On a step that hangs from a tyre, each hanging post is a 25 mm square tube with a 2.5 mm wall and 3 mm outer corners, and this piece closes its upper end and takes the force of a hinge's stop. From the post's axis, a 25 mm square tube with a 2 mm wall lies flat on the piece from 9 mm in front to beyond the post's rear face and presses down with up to 5.0 kN, mostly at that front end; a channel is pushed over the post from the front, its web against the post's front face and its sides 25.8 mm apart. Yearly need: 40,000, for outdoor use.

The pressing tube ends 9 mm in front of the axis, just inside the post's front wall, so on an open post its end would bear only on the thin edges of the side walls. A flat cap gives it a full face. The side walls of both tubes lie above each other, so most of the 5.0 kN goes straight down through the cap.

I make it 25 x 25 mm with 3 mm corners, exactly the post's outline, so that the channel can pass over it. It is 4 mm S355, blanked from strip and deburred. Tack welds hold it, since the force only presses it onto the post, and they are dressed flush. It is powder coated together with the post.

CAD program (CadQuery, mm):

```python
"""Top cap. It closes an upright's top, and takes the force of the upper hinge's stop."""

import cadquery as cq

TUBE = 25
TUBE_R = 3
PLATE_T = 4  # thickness of the strip

result = (
    cq.Workplane("XY")
    .rect(TUBE, TUBE)
    .extrude(PLATE_T)
    .edges("|Z")
    .fillet(TUBE_R)
)
```
